Please design the plate that holds down the ignition window of a plasma source. The window sits at the bottom of a round recess, 25.8 mm across, in a flat metal face. An insulating holder and a disc spring lie on top of it.

With the plate hard against the face, the spring's rim, 25 mm across, presses outward on it with 540 N. The plate must not set this load itself, however tightly it is screwed.

Measured from the recess's axis:

- M4 threads in the face lie 17.5 mm to either side.
- The holder's neck, 12 mm across, stands 11.9 mm out of the face. An electrode at 4 kV runs through it.
- In the direction of the threads, an ignition module begins at 26 mm on one side and a thermal switch at 30 mm on the other.

The face can reach 70 °C. The plate is outside the vacuum, in dry air. We build 400 sources a year, with one plate in each.

A flat plate is all that this needs: it bears on the block's face, so the spring's fitted height sets the 540 N and not the screws' torque. It is laser-cut from 5 mm 6061-T6 and deburred by tumbling.

The outline is 50 x 30 mm with R3 corners. Its ends lie 25 mm from the axis, 1 mm short of the ignition module. Two 4.5 mm holes match the M4 threads.

The middle hole is 13 mm, which clears the insulating neck by 0.5 mm all round and leaves a broad ring for the spring's rim. The weakest section runs through this hole, with 17 mm of width left. Each half of the load, 270 N, acts about 9.5 mm inside its screw, so the bending stress is 270 x 9.5 / 71 mm³ = 36 N/mm², low for this alloy.

At 5 mm thick, the plate leaves 6.9 mm of the neck standing out as insulation between the electrode and earthed metal.

CAD program (build123d, mm):

```python
"""Window retainer. It is screwed down hard on the block, and the disc spring under it sets the load on the window."""

from build123d import *

X = Vector(1, 0, 0)
Z = Vector(0, 0, 1)
BOTH = (-1, 1)
CLEAR = {2: 2.4, 3: 3.4, 4: 4.5, 5: 5.5}
CORNER_R = 3
NECK_D = 12
HOLDER_SCREW_R = 17.5
RETAINER_SIZE, RETAINER_T = (50, 30), 5
RETAINER_HOLES = [([(0, 0)], NECK_D + 1), ([(s * HOLDER_SCREW_R, 0) for s in BOTH], CLEAR[4])]


def at(points, way=Z, lift=0):
    """A place at each point, lifted along the way that its z axis points."""
    return [Plane(Vector(p) + way * lift, x_dir=Z if way.X else X, z_dir=way).location for p in points]


def disc(d, z0, z1, mode=Mode.ADD):
    with Locations((0, 0, (z0 + z1) / 2)):
        Cylinder(d / 2, abs(z1 - z0), mode=mode)


def prism(section, z0, z1, mode=Mode.ADD):
    extrude(Pos(0, 0, z0) * section, z1 - z0, dir=Z, mode=mode)


def drill(places, d, depth):
    with Locations(places):
        disc(d, -depth, 0, Mode.SUBTRACT)


def oblong(size, r, centre=(0, 0)):
    with BuildSketch() as s, Locations(centre):
        RectangleRounded(*size, r)
    return s.sketch


with BuildPart() as p:
    prism(oblong(RETAINER_SIZE, CORNER_R), 0, RETAINER_T)
    for points, d in RETAINER_HOLES:
        drill(at(points, Z, RETAINER_T), d, RETAINER_T)

result = p.part
```
